- Job: holds the front bearing of a small servo motor in its die-cast aluminium end bell, and centres the motor in the machine.
- Datum: the mounting face, counted positive toward the rear.
- Machine: pilot 38.1 mm, +0/-0.05, standing 1.6 mm proud.
- Bearing 6201, 32 mm outside, 10 mm wide, front face at 1.8; its outer ring is fitted K6. The abutment behind it may have a bore of 27.8 mm at most.
- Circlip DIN 472 32 × 1.2 ahead of the bearing; groove 33.7 × 1.3 mm.
- A rotor 27 mm across must pass through from the front.
- Room in the bell: 40 mm across, back to 15.
- Loads: 218 N radial at the bearing, 65 N rearward.
- The bell runs about 80 K above room temperature.
- 3,000 a year.

The bearing fit must survive heat. An aluminium bore of 32 mm would outgrow the bearing by about 0.026 mm at 80 K, so the seat is steel. It is turned from free-cutting bar as a blank, and the bell is cast round it. Pilot, bore and circlip groove are cut only then, in one chucking, so they run true to each other and to the mounting face.

The bore is 31.998 mm down to a shoulder at 11.8. The shoulder's own bore is 27.6 mm: it passes the 27 mm rotor with 0.3 mm all round and stays within the 27.8 mm limit. The shoulder is 1.5 mm thick.

Outside, the body is 36.6 mm, which leaves a 2.3 mm wall round the bearing, 1.7 mm under the outer groove. A 39 mm collar behind the mounting face bears on the casting against the rearward push. A groove 2 mm wide and 0.6 mm deep fills with aluminium and locks the seat both ways.

The part in OpenSCAD (millimetres):

```openscad
// Front bearing seat.

$fn = 96;
eps = 0.01;

PILOT_D = 38.1;  // NEMA 23 pilot
PILOT_H = 1.6;
LEAD = 0.5;  // lead-in chamfer
PILOT_LEAD = 0.3;
FRONT_BEARING = [12, 18.4, 32, 10];  // 6201-2RS: bore, inner ring, outside, width
FRONT_BEARING_AT = 1.8;
FRONT_SHOULDER = FRONT_BEARING_AT + FRONT_BEARING[3];
FRONT_SEAT_FIT = 0.002;
BORE_CLIP_GROOVE = 33.7;  // DIN 472 for 32
BORE_CLIP_SLOT = 1.3;
FRONT_SEAT_D = 36.6;
FRONT_SEAT_END = 13.3;
COLLAR_D = 39;
COLLAR_L = 2.8;
ROTOR_WAY = 27.6;  // passes the rotor, and backs the 6201, whose abutment is 27.8 at most
KEY_W = 2;
KEY_DEEP = 0.6;
FRONT_KEY_Z = 7;

// Half sections: x is the radius, y is the height.

module key_groove(d, z) {
    translate([d / 2 - KEY_DEEP, z])
        square([KEY_DEEP + 0.5, KEY_W]);
}

// The outside, with the pilot, the collar and the key groove.
module front_seat_outside() {
    difference() {
        polygon([
            [0, -PILOT_H],
            [PILOT_D / 2 - PILOT_LEAD, -PILOT_H],
            [PILOT_D / 2, PILOT_LEAD - PILOT_H],
            [PILOT_D / 2, 0],
            [COLLAR_D / 2, 0],
            [COLLAR_D / 2, COLLAR_L],
            [FRONT_SEAT_D / 2, COLLAR_L],
            [FRONT_SEAT_D / 2, FRONT_SEAT_END],
            [0, FRONT_SEAT_END]
        ]);
        key_groove(FRONT_SEAT_D, FRONT_KEY_Z);
    }
}

// The finished bore, from the front.
module front_seat_bore() {
    bore = FRONT_BEARING[2] - FRONT_SEAT_FIT;
    polygon([
        [-eps, -PILOT_H - eps],
        [bore / 2 + LEAD + eps, -PILOT_H - eps],
        [bore / 2, LEAD - PILOT_H],
        [bore / 2, FRONT_SHOULDER],
        [ROTOR_WAY / 2, FRONT_SHOULDER],
        [ROTOR_WAY / 2, FRONT_SEAT_END + eps],
        [-eps, FRONT_SEAT_END + eps]
    ]);
}

module bore_clip_groove() {
    translate([0, FRONT_BEARING_AT - BORE_CLIP_SLOT])
        square([BORE_CLIP_GROOVE / 2, BORE_CLIP_SLOT]);
}

rotate_extrude()
    difference() {
        front_seat_outside();
        front_seat_bore();
        bore_clip_groove();
    }
```
